Design the folding blade for the anticlockwise propellers of a spraying drone, two to a propeller, with the tip 381 mm from the shaft. It swings on a 6 mm pin standing 40 mm from the shaft, in a bought bush 8 mm across and 10 mm long; between hub and top plate there are 14 mm for the root with a 1.6 mm plastic washer on each side, and a post about 10 mm across stands 18.5 mm from the pin toward the shaft. At 4,330 rpm each blade must lift 68 N, and 35 N in hover for hours on end, in dust and farm chemicals; 12,000 a year have to come out alike enough to balance.

Spinning pulls on the root with about thirty times the force of the lift. I estimate 63 g with its centre 158 mm from the shaft; at 453 rad/s that pulls 2.05 kN. Moulded PA6-GF30 gives repeatable weight and resists the chemicals.

The eye is 26 mm across and 10.6 mm deep, which fills the room between the washers and clears the post. A blunt neck, 27 x 10.3 mm, leaves it and fades into the aerofoil 66 mm out. A solid root would sink and void in the mould, so three 2.6 mm slots core the neck from below, along the pull, and a curved groove cores the eye from above. The neck keeps about 199 mm2, or 10 MPa from the pull alone. Across the pin the eye keeps less, about 154 mm2, or 13 MPa.

The aerofoil's pitch line lies 2 mm above the eye's middle and its mass about 1.5 mm, so the pull gives about 3 N m against the lift's bending. Pitch falls from 23 degrees to 7 at the tip, and the chord from 65 to 12 mm. The bush's seat is reamed after moulding. A spin test must confirm the root.

The part in FreeCAD (millimetres):

```python
"""Blade CCW. The origin lies on the pin's axis, at half the eye's depth; x runs out to the tip, and z points up."""

import math
import FreeCAD as App
import Part
from FreeCAD import Vector

PROP_R = 381
BLADE_PIVOT = 40
BLADE_ROOT_T = 10.6
BLADE_ROOT_R = 13
BUSH_D = 8
BLADE_EDGE, BLADE_DRAFT = 0.9, 1
BLADE_RISE = 2  # the aerofoil lies this far above the eye, so that its pull works against its lift
BLADE_NECK = [(5, 11.5, -11.5, 0, 10.2, 9, 0), (18, 13.5, -13.5, 5, 10.3, 7.5, 0.1 * BLADE_RISE), (38, 15, -19, 15, 8.8, 3, 0.5 * BLADE_RISE), (66, 18, -29, 23, 6, 1.2, BLADE_RISE)]
AEROFOIL = [(98, 22, -38, 23, 4.5), (140, 21, -34, 18, 4), (200, 17, -27, 12, 3.4), (270, 13, -20, 9, 2.6), (318, 9, -14, 7.5, 2.1), (PROP_R - BLADE_PIVOT, 2, -10, 7, 1.6)]
BLADE = BLADE_NECK + [(*row, BLADE_EDGE, BLADE_RISE) for row in AEROFOIL]
NECK_SLOTS = [((8.5, 7, 1.5), (60, 8, 4.5)), ((8.5, 0, 1.5), (60, 0.5, 1.5)), ((8.5, -7, 1), (52, -7.5, -2))]  # the ends of their floors; they core the neck out to four ribs underneath
CORING_W, EYE_GROOVE_R, EYE_GROOVE_ARC, EYE_FLOOR = 2.6, 8.7, 224, 4  # the eye is cored out from above, under the hub plate
Z = Vector(0, 0, 1)


def widened(d, depth, draft):
    return d + 2 * depth * math.tan(math.radians(draft))


def camber(row, part, hand):
    """(y, z) of a blade's middle line, that part of the chord behind the leading edge."""
    x, lead, trail, pitch, thick, edge, rise = row
    y = lead + (trail - lead) * part
    return hand * y, rise + y * math.tan(math.radians(pitch)) + 0.005 * pitch * (lead - trail) * part * (1 - part)


def spline(points):
    curve = Part.BSplineCurve()
    curve.interpolate(points)
    return curve


def wire(curves):
    return Part.Wire([curve.toShape() for curve in curves])


def blade_section(row, hand):
    thick, edge = row[4:6]
    lean = hand * edge / 2 * math.tan(math.radians(BLADE_DRAFT))
    skins = []
    for side in (1, -1):
        skins.append([Vector(row[0], *camber(row, part, hand)) + Vector(0, aside, side * (edge + (thick - edge) * full) / 2)
                      for part, full, aside in ((0, 0, -lean), (0.1, 0.62, 0), (0.32, 1, 0), (0.65, 0.7, 0), (1, 0, lean))])
    upper, lower = skins
    lead = Vector(row[0], *camber(row, 0, hand))
    trail = Vector(row[0], *camber(row, 1, hand))
    return wire([
        spline(upper),
        Part.LineSegment(upper[-1], trail),
        Part.LineSegment(trail, lower[-1]),
        spline(lower[::-1]),
        Part.LineSegment(lower[0], lead),
        Part.LineSegment(lead, upper[0]),
    ])


def slot(a, b, width):
    """A straight slot's outline, level across, with its round ends centred on a and b."""
    along = (b - a).normalize() * (width / 2)
    across = Z.cross(b - a).normalize() * (width / 2)
    return wire([
        Part.LineSegment(a - across, b - across),
        Part.Arc(b - across, b + along, b + across),
        Part.LineSegment(b + across, a + across),
        Part.Arc(a + across, a - along, a - across),
    ])


def eye_groove(z, width):
    """The outline of the groove around the eye, open towards the neck."""
    def polar(r, angle):
        return Vector(r * math.cos(angle), r * math.sin(angle), z)

    start = math.radians(180 - EYE_GROOVE_ARC / 2)
    end = math.radians(180 + EYE_GROOVE_ARC / 2)
    outer, inner = EYE_GROOVE_R + width / 2, EYE_GROOVE_R - width / 2
    start_cap = polar(EYE_GROOVE_R, start) + Vector(math.sin(start), -math.cos(start), 0) * (width / 2)
    end_cap = polar(EYE_GROOVE_R, end) + Vector(-math.sin(end), math.cos(end), 0) * (width / 2)
    return wire([
        Part.Arc(polar(outer, start), polar(outer, math.pi), polar(outer, end)),
        Part.Arc(polar(outer, end), end_cap, polar(inner, end)),
        Part.Arc(polar(inner, end), polar(inner, math.pi), polar(inner, start)),
        Part.Arc(polar(inner, start), start_cap, polar(outer, start)),
    ])


hand = 1

blade = Part.makeLoft([blade_section(row, hand) for row in BLADE], True, False, False, 8)

# the eye tapers both ways from its middle; the upper half's seam lies where the neck is highest
half_t = BLADE_ROOT_T / 2
end_r = BLADE_ROOT_R - half_t * math.tan(math.radians(BLADE_DRAFT))
eye_top = Part.makeCone(BLADE_ROOT_R, end_r, half_t).rotated(Vector(0, 0, 0), Z, hand * 22)
eye_bottom = Part.makeCone(end_r, BLADE_ROOT_R, half_t, Vector(0, 0, -half_t))
one = blade.multiFuse([eye_top, eye_bottom]).removeSplitter()

for ends in NECK_SLOTS:
    a, b = (Vector(x, hand * y, z) for x, y, z in ends)
    outlines = [slot(a - Z * depth, b - Z * depth, widened(CORING_W, depth, BLADE_DRAFT)) for depth in (0, BLADE_ROOT_T)]
    one = one.cut(Part.makeLoft(outlines, True, True))

floor = EYE_FLOOR - BLADE_ROOT_T / 2
outlines = [eye_groove(floor + height, widened(CORING_W, height, BLADE_DRAFT)) for height in (0, BLADE_ROOT_T)]
one = one.cut(Part.makeLoft(outlines, True, True))

one = one.cut(Part.makeCylinder(BUSH_D / 2, BLADE_ROOT_T, Vector(0, 0, -BLADE_ROOT_T / 2)))

result = one
Part.show(result)
```
